This is the hollow rotor shaft of a robot joint. Three per robot, 150 a year. It runs at up to 2,525 rpm, with 3 N m at the peak.

Distances are from the joint's seam, along the axis:
- 4 to 11: ball bearing, bore 25, free to float in its housing
- 17 to 31: wave generator, bore 30, with a keyway for a 3 × 3 × 8 key
- 38.5 to 42.5: lip of a grease seal for a 35 mm shaft
- 50.5 to 73.5: magnet ring, bore 51, bonded on
- 81 to 88: locating ball bearing, bore 25
- 88 to 90.5: loose spacer ring, bore 24.1
- 90.5 to 96: brake disc between two washers with 3.8 mm tongues, and a 360 N spring
- 96 to 100: encoder ring, threaded M24 × 0.75

A cable tube of 19 mm, which doesn't turn with the shaft, passes through the middle. The wave generator must not move along the shaft.

The tube and the 25 mm bearings leave only a thin wall, which also carries a seal track and a fine thread. I take 42CrMo4, quenched and tempered, turned, with journals and seal track ground, and blackened. At full speed the seal's lip rubs at 4.6 m/s and would wear a groove in steel of about 30 HRC, so the track is induction-hardened to 55 HRC before it is ground.

The bore is 20.5 mm, 0.75 mm clear of the tube all round. That leaves 2.25 mm under the bearings. The shaft is 96 mm long and rises toward the magnet seat, so every part slides on from its own end.

A 35 mm collar is both the wave generator's shoulder and the seal's track; a circlip groove at its other side locks it. The key sits 1.8 mm deep, which leaves about 3 mm of wall. The magnet ring stops against a 3 mm flange.

Behind the locating bearing the shaft drops to 24 mm. The journal ends 0.3 mm inside the bearing, so the spring's force, through the spacer, clamps the inner ring to its shoulder. A 4 mm slot takes the washers' tongues.

CAD program (FreeCAD, mm):

```python
"""Large motor shaft."""

import math

import FreeCAD as App
import Part
from FreeCAD import Vector

KEY_FIT = 0.03
OUTPUT_FACE = 4
STAR_T = 2
STAR_KEY = 4
FRICTION_UP = 0.5
FRICTION_T = 1
CLUTCH_SPRING_H = 1.5
WAVE_KEY, WAVE_KEY_L, WAVE_KEY_SUNK = 3, 8, 1.8  # DIN 6885 A
TRACK_H = 4
STAR_UP = FRICTION_UP + FRICTION_T
MOTOR_RING_UP = STAR_UP + STAR_T + FRICTION_T + CLUTCH_SPRING_H

# J1 to J3
length = 138
wave_seat, wave_z = 30, (17, 31)
stack, rotor_bore, stack_z, web = 23, 51, 50.5, (81, 90)
bearing, shaft_bore = (25, 37, 7), 20.5
seal, clip = (35, 42), (28.6, 1.5, 5)

SLIDE_FIT = 0.04
GLUE_FIT = 0.06
BEARING_FIT = 0.01


def chamfered(points):
    """An outline in which a third number breaks that corner by so much."""
    out = []
    for before, here, after in zip([points[-1], *points], points, [*points[1:], points[0]]):
        if len(here) == 2:
            out.append(here)
            continue
        for other in (before, after):
            share = here[2] / math.dist(here[:2], other[:2])
            out.append((here[0] + (other[0] - here[0]) * share, here[1] + (other[1] - here[1]) * share))
    return out


def turned(profile):
    """The solid of a half section of radii and heights."""
    points = [Vector(r, 0, z) for r, z in chamfered(profile)]
    face = Part.Face(Part.makePolygon(points + [points[0]]))
    return face.revolve(Vector(0, 0, 0), Vector(0, 0, 1), 360)


def sleeve(bore, outside, z0, z1):
    return [(bore / 2, z0), (outside / 2, z0), (outside / 2, z1), (bore / 2, z1)]


def ring_split(size):
    return size[0] + 0.32 * (size[1] - size[0])


shaft_end = web[1] + MOTOR_RING_UP + TRACK_H
tail_d = bearing[0] - 1


def motor_shaft_profile():
    width, bore_r, collar = bearing[2], shaft_bore / 2, seal[0] / 2
    journal, shoulder, wave = (bearing[0] + BEARING_FIT) / 2, ring_split(bearing) / 2 - 0.2, (wave_seat - SLIDE_FIT) / 2
    rotor, tail, stack_end, front = (rotor_bore - GLUE_FIT) / 2, tail_d / 2, stack_z + stack, OUTPUT_FACE + width
    return [(bore_r, OUTPUT_FACE), (journal, OUTPUT_FACE, 0.4), (journal, front), (shoulder, front), (shoulder, front + 0.5), (wave, front + 1.2),
            (wave, wave_z[1]), (collar, wave_z[1], 0.4), (collar, stack_z - 3), (rotor + 2, stack_z - 3), (rotor + 2, stack_z), (rotor, stack_z), (rotor, stack_end, 0.5),
            (shoulder, stack_end), (shoulder, web[0]), (journal, web[0]), (journal, web[0] + width - 0.3), (tail, web[0] + width - 0.3),
            (tail, shaft_end, 0.4), (bore_r, shaft_end)]


clip_groove = wave_z[0] - clip[1] - 0.1, wave_z[0]


def make_wave_key(less=0):
    x, z = wave_seat / 2 - WAVE_KEY_SUNK, sum(wave_z) / 2
    r = (WAVE_KEY - less) / 2
    straight = WAVE_KEY_L / 2 - r
    a, b = Vector(x, -r, z - straight), Vector(x, -r, z + straight)
    c, d = Vector(x, r, z + straight), Vector(x, r, z - straight)
    wire = Part.Wire([
        Part.LineSegment(a, b).toShape(),
        Part.Arc(b, Vector(x, 0, z + WAVE_KEY_L / 2), c).toShape(),
        Part.LineSegment(c, d).toShape(),
        Part.Arc(d, Vector(x, 0, z - WAVE_KEY_L / 2), a).toShape(),
    ])
    return Part.Face(wire).extrude(Vector(WAVE_KEY, 0, 0))


# the tail is threaded for the encoder ring
shaft = turned(motor_shaft_profile())
shaft = shaft.cut(turned(sleeve(clip[0], wave_seat + 1, *clip_groove)))
shaft = shaft.cut(make_wave_key(KEY_FIT))
# slot for the friction washers' tongues
slot = Part.makeBox(bearing[0] / 2, STAR_KEY, length,
                    Vector(bearing[0] / 4, -STAR_KEY / 2, web[1] + FRICTION_UP))
shaft = shaft.cut(slot)

result = shaft.removeSplitter()
Part.show(result)
```
